- Ends a drone's removable arm, locates it in its socket and carries two electrical plugs.
- Datum: the piece's inner face, s = 0, measured outward along the arm; mm.
- The arm tube, 70 outside and 62 bore, begins at s 38. The socket's bore is 70.1.
- An M6 bolt comes up through the socket's floor at s 30. It must pull the piece down on that floor and stop the arm sliding out.
- A 6 mm pin stands 2.5 into the bore from one side, also at s 30.
- Plugs: bodies 16 × 30 and 28 long, side by side at ±15, with 2 thick flanges against the inner face. They meet their sockets 11.5 before home and must be aligned by then.
- Full thrust presses this end down with 2.7 kN; a hard landing lifts it with 1.9 kN.
- 400 a year.

The piece is round, and its fit in socket and tube matters most, so I turn it from 6061 bar and mill the rest. The head is 69.95 mm in diameter. A 61.8 mm spigot, 50 mm long, is bonded in the tube with 0.1 mm of glue all round.

A 58 mm bore gives room for the plug bodies and their leads. It stops at a 3 mm bulkhead with two slots, which bears the plugs' flanges when they are pushed together.

The bolt needs a thread in the 6 mm lower wall. I seat a steel clinch nut on a flat inside it, so the bolt pulls the nut against the wall. An 11.5 mm hole opposite lets nut and punch in.

A 6.3 mm keyway, 3.5 mm deep, takes the pin. Its mouth flares to find it, and the straight part has it about 21 mm before home, well before the plugs meet.

CAD program (build123d, mm):

```python
"""Tube end. Bonded in the tube's root, along z from its face; y is up. Its keyway's straight part has the pin about 10 mm before the plugs meet; its bulkhead bears their flanges.
By a clinch nut in its lower wall the cross bolt draws it down on the socket's floor, the way that thrust presses it too.
It is drawn centred, just off that floor"""

import math
from build123d import *

BOND = 0.1
HOUSING_U = (-840, -736)
HOUSING_RING = 18
RING_U = (HOUSING_U[0] + HOUSING_RING / 2, HOUSING_U[1] - HOUSING_RING / 2)
BUNG_BOLT_U, CROSS_BOLT_U = RING_U
KEY_PIN, KEYWAY_W, KEYWAY_DEPTH, KEYWAY_FLARE = (6, 10), 6.3, 3.5, (4, 8)  # the pin stands in the socket's side, square to the cross bolt
TUBE_D, TUBE_WALL, TUBE_U = 70, 4, (-737, -135)  # high-modulus carbon, four plies in five along it and the rest at 45 degrees, ground to h9
TUBE_BORE = TUBE_D - 2 * TUBE_WALL
TUBE_SPIGOT_D = TUBE_BORE - 2 * BOND
TUBE_SPIGOT_L = 50
TUBE_END_U, TUBE_END_D, TUBE_END_BORE, BULKHEAD_T = -775, TUBE_D - 0.05, 58, 3
CROSS_NUT_DROP, CROSS_NUT_WAY = TUBE_END_BORE / 2 + 0.5, 11.5  # the nut's seat under the arm's axis, and the hole that nut and punch go in by
ARM_PLUG = (16, 30, 28)
ARM_PLUG_V = 15


def outline(corners):
    """A face from corners (x, y, radius)."""
    if sum(a[0] * b[1] - b[0] * a[1] for a, b in zip(corners, [*corners[1:], corners[0]])) < 0:
        corners = corners[::-1]
    points, ends, edges = [Vector(*c[:2]) for c in corners], [], []
    for before, corner, after, (_, _, *radius) in zip([points[-1], *points], points, [*points[1:], points[0]], corners):
        back, on = (before - corner).normalized(), (after - corner).normalized()
        setback = sum(radius) / math.tan(math.radians(back.get_angle(on)) / 2)
        ends.append((corner + back * setback, corner + on * setback, -back))
    for (start, end, way), (following, _, _) in zip(ends, [*ends[1:], ends[0]]):
        if (end - start).length > 1e-6:
            edges.append(Edge.make_tangent_arc(start, way, end))
        if (following - end).length > 1e-6:
            edges.append(Edge.make_line(end, following))
    return Face(Wire(edges))


def both_sides(half):
    """The corners of a whole outline from those of its right half; corners on the centre line drop out."""
    half = [c for c in half if c[0]]
    return half + [(-c[0], *c[1:]) for c in reversed(half)]


def turned(profile):
    """A half section (radius, z), to revolve about Z."""
    return Plane.XZ * outline(profile)


CLINCH_HOLE = {3: 4.2, 4: 5.4, 5: 6.4, 6: 8.7}
PLUG_PAIR, PLUG_SLOT = [(ARM_PLUG_V, 0), (-ARM_PLUG_V, 0)], (ARM_PLUG[0] + 0.4, ARM_PLUG[1] + 0.4, 4)
TUBE_END_HEAD = TUBE_U[0] - TUBE_END_U
TUBE_END_L = TUBE_END_HEAD + TUBE_SPIGOT_L
TUBE_END_NOSE = [(TUBE_END_D / 2 - 1, 0), (TUBE_END_D / 2, 3), (TUBE_END_D / 2, TUBE_END_HEAD)]
TUBE_END_SPIGOT = [(TUBE_SPIGOT_D / 2 - 0.5, TUBE_END_L), (TUBE_SPIGOT_D / 2, TUBE_END_L - 1), (TUBE_SPIGOT_D / 2, TUBE_END_HEAD)]


def keyway_plan():
    """Across the arm and along it, from the tube end's face; its mouth flares."""
    half, (wider, deep), end = KEYWAY_W / 2, KEYWAY_FLARE, CROSS_BOLT_U - TUBE_END_U + KEY_PIN[0] / 2 + 2
    return outline(both_sides([(half + wider, -8, 3), (half + wider, 0, 3), (half, deep, 3), (half, end, 3)]))


with BuildPart() as end:
    revolve(turned([(0, 0), *TUBE_END_NOSE, *TUBE_END_SPIGOT[::-1], (TUBE_END_BORE / 2, TUBE_END_L), (TUBE_END_BORE / 2, BULKHEAD_T), (0, BULKHEAD_T)]), Axis.Z)
    with BuildSketch():
        with Locations(*PLUG_PAIR):
            RectangleRounded(*PLUG_SLOT)
    extrude(amount=BULKHEAD_T, mode=Mode.SUBTRACT)
    extrude(Plane.YZ.offset(TUBE_END_D / 2 - KEYWAY_DEPTH) * keyway_plan(), amount=KEYWAY_DEPTH + 1, dir=(1, 0, 0), mode=Mode.SUBTRACT)
    with Locations(Pos(0, TUBE_END_D / 2, CROSS_BOLT_U - TUBE_END_U) * Rot(-90, 0, 0)):
        CounterBoreHole(CLINCH_HOLE[6] / 2, CROSS_NUT_WAY / 2, TUBE_END_D / 2 + CROSS_NUT_DROP, TUBE_D)

result = end.part
```
